At up to 6,000 rpm this hub turns an encoder's glass disc and a small turn-counting magnet on the rear end of a motor's shaft. It rests on a 10 mm shim ring, the datum here; from it a 5.99 mm shaft end reaches in 3.9 to 4.5 mm, depending on the shim chosen, with an M3 thread for an M3 x 8 cap screw. The disc, 30 x 14 x 1 mm, must sit 9 mm from the datum and be free to shift 0.1 mm while it is centred; an LED and a sensor, both fixed, face it from either side, from 9.8 mm off the axis outward; the magnet is 12 x 8 x 3 mm, a fixed 13 mm bore surrounds the hub's front part up to 3 mm from the datum, and a circuit board lies 12 mm away.

Everything on this part is round and has to share one axis, so it is turned from 6061-T6. Aluminium also does not bend the turn magnet's field.

The 6 mm bore is 5 mm deep, more than the shaft end ever reaches, so the screw always pulls the hub onto its shim and never onto the shaft. A 3 mm web carries the screw. The 11 mm body leaves 1 mm round it in the fixed bore.

A flange 17 mm across and 2 mm thick supports the disc at 9 mm. Above it a 13.8 mm pilot leaves 0.1 mm all round in the disc's bore, so the disc can be centred by its track before the glue sets. The magnet lies in a 12.15 mm pocket, 3 mm deep, and the screw's head fits inside its ring. The hub ends at 11 mm, 1 mm short of the board.

CAD program (build123d, mm):

```python
"""Encoder hub. Its screw draws it against the shim, at z = 0; it may stand at any angle, since the encoder stores its zero."""

from build123d import *

LEAD_IN = 0.4
EDGE = 0.3
M3_CLEAR = 3.4
STUB_D = 6
STUB_L = 5
HUB_D = 11
HUB_FLANGE_D = 17
HUB_FLANGE_T = 2
HUB_L = 11
DISC_BORE = 14
DISC_SEAT = 9
DISC_PLAY = 0.2
HUB_PILOT_D = DISC_BORE - DISC_PLAY
TURN_OD = 12
TURN_T = 3
TURN_PLAY = 0.15


def turned(points):
    """The half section through (radius, z) points that a revolve turns about z."""
    with BuildSketch(Plane.XZ) as section:
        Polygon(*points, align=None)
    return section.sketch


HUB_SEAT = HUB_L - TURN_T
HUB_OUTSIDE = [(HUB_D / 2 - EDGE, 0), (HUB_D / 2, EDGE), (HUB_D / 2, DISC_SEAT - HUB_FLANGE_T), (HUB_FLANGE_D / 2, DISC_SEAT - HUB_FLANGE_T), (HUB_FLANGE_D / 2, DISC_SEAT),
               (HUB_PILOT_D / 2, DISC_SEAT), (HUB_PILOT_D / 2, HUB_L - EDGE), (HUB_PILOT_D / 2 - EDGE, HUB_L)]
HUB_BORE = [(STUB_D / 2 + LEAD_IN, 0), (STUB_D / 2, LEAD_IN), (STUB_D / 2, STUB_L), (M3_CLEAR / 2, STUB_L)]
HUB_POCKET = [((TURN_OD + TURN_PLAY) / 2, HUB_L), ((TURN_OD + TURN_PLAY) / 2, HUB_SEAT), (M3_CLEAR / 2, HUB_SEAT)]

with BuildPart() as hub:
    revolve(turned([*HUB_OUTSIDE, *HUB_POCKET, *HUB_BORE[::-1]]), Axis.Z)

result = hub.part
```
